A robot's front shell and the scooped panel inside it meet in a seam along the front lip. One part has to support the panel there and close the seam from below, against spilled drinks.

Datum: middle of the lip, where the shell's outer face would meet its rim in a sharp corner.
- The shell is 3.5 mm thick, with an outer corner radius of 7 mm. Its face leans inward 1.6° going up and bows back about 20 mm at 150 mm to either side.
- The rim falls 13° toward the front and ends 11 mm in on top, 13 mm at its underside.
- The panel starts 12 mm in on top, 14 mm at its underside, and is 3.5 mm thick. Its underside stays flat to about 28 mm in, then turns down.
- Similar supports continue from 150 mm on both sides.
- Load: 150 N from a hand, on any 100 mm of the panel's edge.
- 50 a year.

I make this an angle that follows the lip, bonded inside the shell. One leg lies against the front wall. The other runs under the rim, across the 1 mm seam and under the panel, so it is both ledge and floor for the sealant.

That leg ends 19 mm in, about 9 mm before the panel's underside turns down. This gives about 5 mm of bond under the panel and 7 mm under the flat of the shell's rim. The angle is 14 mm high and 3 mm thick. With 150 N at its tip, 12.4 mm from the upright leg, 100 mm of it works at 1.86 N·m / 150 mm³ = 12 MPa, easy for PA12.

The part bows in plan, tilts 13° and carries a rounded corner inside the shell's. A folded strip would not follow all three, so it is printed in nylon powder. A 0.15 mm gap is left for adhesive.

The part in CadQuery (millimetres):

```python
"""Front rim rest. The origin is on the ground under the robot's middle, with z up and the front toward -y; the brief's datum lies at (0, -230.9, 662.7)."""

import math
import cadquery as cq

HALF_W, HALF_D, FULLNESS, TAPER = 254, 248, 3.15, 1.6
COVER_LOW = 50
HEIGHT = 952
WALL, GLUE = 3.5, 0.15  # formed wall, bond line
LEAN = 2  # draft of each half from the side seams
TOP_FALL, CROWN, CREST_R = 2, 14, 24
RAKE, KNEE_Z, SHELF_FALL = 11, 697, 13
RIM_R = 7
REST_IN = 19
REST_H = 14
REST_T = 3
REST_X = 150
UP = cq.Vector(0, 0, 1)


def sin(degrees):
    return math.sin(math.radians(degrees))


def cos(degrees):
    return math.cos(math.radians(degrees))


def tan(degrees):
    return math.tan(math.radians(degrees))


CREST = cq.Vector(-CROWN, HEIGHT - CROWN * tan(TOP_FALL)) + cq.Vector(sin(TOP_FALL), -cos(TOP_FALL)) * CREST_R


def taper(z):
    return (z - COVER_LOW) * tan(TAPER)


def footprint():
    """Outline of the robot's skin at the height COVER_LOW."""
    points = []
    for turn in range(0, 360, 3):
        reach = (abs(sin(turn) / HALF_W) ** FULLNESS + abs(cos(turn) / HALF_D) ** FULLNESS) ** (-1 / FULLNESS)
        x, y = -reach * sin(turn), reach * cos(turn)
        points.append(cq.Vector(x * (1 - tan(LEAN) * math.hypot(y, CROWN) / HALF_W), y, 0))
    return cq.Edge.makeSpline(points, periodic=True)


FOOT = footprint()


def plan(z, inset):
    """Outline of the skin at that height, so far inside."""
    points = [
        FOOT.positionAt(k / 32) + UP.cross(FOOT.tangentAt(k / 32)) * (inset + taper(z)) + UP * z
        for k in range(32)
    ]
    edge = cq.Edge.makeSpline(points, periodic=True, parameters=[k / 32 for k in range(33)])
    return cq.Wire.assembleEdges([edge])


def skin(inset):
    """The body inside the skin, over the heights around the shelf."""
    return cq.Workplane(obj=cq.Solid.makeLoft([plan(z, inset) for z in (KNEE_Z - 90, KNEE_Z)], True))


def rake_y(z):
    """Where the raked wall stands at that height."""
    return CREST.x - CREST_R / cos(RAKE) - (CREST.y - z) * tan(RAKE)


# The shelf falls toward the front from the foot of the raked wall
SHELF = cq.Plane(
    origin=(0, rake_y(KNEE_Z), KNEE_Z),
    xDir=(1, 0, 0),
    normal=(0, -sin(SHELF_FALL), cos(SHELF_FALL)),
)


def under_rim(depth, thickness):
    """A slab along the front of the shelf, so deep below it and wider than the rest."""
    return (
        cq.Workplane(SHELF)
        .workplane(offset=-depth)
        .center(0, -125)
        .rect(2 * REST_X + 40, 150)
        .extrude(-thickness)
    )


face = WALL + GLUE

# Outer body with its rolled rim, trimmed to length
rest = (
    under_rim(face, REST_H)
    .intersect(skin(face))
    .faces(cq.selectors.DirectionMinMaxSelector(SHELF.zDir, True))
    .edges("<Y")
    .fillet(RIM_R - face)
    .intersect(cq.Workplane().box(2 * REST_X, 2 * HALF_D, 2 * HEIGHT))
)

# Open the inside, leaving a lip under the shelf and a flange behind the skin
rest = rest.cut(skin(REST_IN)).cut(under_rim(face + REST_T, 30).intersect(skin(face + REST_T)))

result = rest
```
